The wheel of a small robot turns on a fixed axle that lies in a groove under an aluminium carrier. This part closes the groove from below and clamps the axle.

Datum: the axle's middle within the carrier; x runs along the axle.

- Axle: 16 mm, with two flats 14 mm apart, level. The lower flat stands 0.5 mm out of the carrier's face.
- Carrier: 32 mm long in x. Four M6 threads at x ±8, y ±15, tightened to about 5 kN each.
- Motor torque on the axle: 12 N m, either way.
- Wheel load: up to 750 N on a bad edge, 48 mm outside the carrier's middle.
- The unit moves up and down in a chassis opening that is 64 mm wide in y.
- Damp floors; the wheel unit is removed for service.
- 200 a year.

The cap must press on the axle and never on the carrier, so it is a plain flat bar: the axle's flat stands 0.5 mm proud and takes all the clamping force. Both flats are then gripped, and the axle cannot turn.

The four screws give 20 kN. The torque pries with about 2.3 kN across the 7.7 mm wide flat, and the wheel load with some 1.7 kN, so the joint stays closed.

The cap bends over the axle like a beam. At 12 mm thick and 32 mm wide, 10 kN on each side at a lever of 13 mm gives about 170 MPa, against a yield of 235 for S235. At 10 mm it would reach 245.

The outline is 32 × 50 mm with R4 corners, which leaves 7 mm on each side in the chassis opening. It is cut by laser from plate, its four 6.6 mm holes are drilled, and zinc protects it on damp floors.

CAD program (CadQuery, mm):

```python
"""Axle cap. z = 0 is its underside, 19 mm below the axle's middle; its top, at z = 12, bears on the axle."""

import cadquery as cq

CARRIER = (32, 132, 72)
CLAMP_SCREWS = (16, 30)
CLAMP = (50, 12)
CLEAR = {3: 3.4, 4: 4.5, 5: 5.5, 6: 6.6, 8: 9}


def make_axle_cap():  # it bears on the axle's lower flat and stops short of the carrier
    return (
        cq.Workplane("XY")
        .rect(CARRIER[0], CLAMP[0])
        .extrude(CLAMP[1])
        .edges("|Z")
        .fillet(4)
        .faces(">Z")
        .workplane(origin=(0, 0, CLAMP[1]))
        .rarray(*CLAMP_SCREWS, 2, 2)
        .hole(CLEAR[6])
    )


result = make_axle_cap()
```
